In the carton, the robot's sprung bumper can rattle through its 4 mm of travel. We want something the owner sees at once and pulls out by hand before first use.

It goes into the open gap between the top cover's edge, radius 154.5 mm, and the bumper's inner edge, radius 159.6 mm. Both are centred on the robot. The gap's floor is 5 mm below the cover's surface. The bumper runs round the front and ends 6 mm behind the robot's centre line on each side. Its springs push back with under 5 N, and both edges are visible plastic that must not be scratched. A small card tab will be bonded to one end. Make 60,000 a year, at very little cost each.

Soft foam suits a part that is used once and touches visible edges. It is cut flat from 5 mm sheet on a steel-rule die, already curved, so it lies in the gap without being bent into shape.

The strip is 5 mm wide in a 5.1 mm gap. A steel-rule die holds soft foam only to a few tenths of a millimetre, so some strips drop in and others need a light push with a finger. At its nominal width the strip is squeezed only when the bumper moves. It damps the bumper but doesn't lock it rigidly. Its height fills the gap to the cover's surface, where it can be seen. Lying flush, it gives fingers nothing to hold, so the owner pulls it out by the card tab. The arc runs to 8 mm behind the centre line, 2 mm past the bumper's ends, so the whole bumper is backed by one piece.

The model, in OpenSCAD:

```openscad
// Transit strip. Yellow foam that fills the bumper's gap until the robot is first used.

$fn = 360;

LEDGE = 71;
TOP = 76;
PLATE_R = 154.5;  // glossy plate
GAP_R = 159.6;    // the bumper's inner edge
BUMPER_END = 6;

module rect(x0, x1, y0, y1) {
    translate([x0, y0]) square([x1 - x0, y1 - y0]);
}

module ring(outer, inner) {
    difference() {
        circle(d = outer);
        circle(d = inner);
    }
}

linear_extrude(TOP - LEDGE)
    intersection() {
        ring(2 * GAP_R - 0.1, 2 * PLATE_R + 0.1);
        rect(-180, 180, -180, BUMPER_END + 2);
    }
```
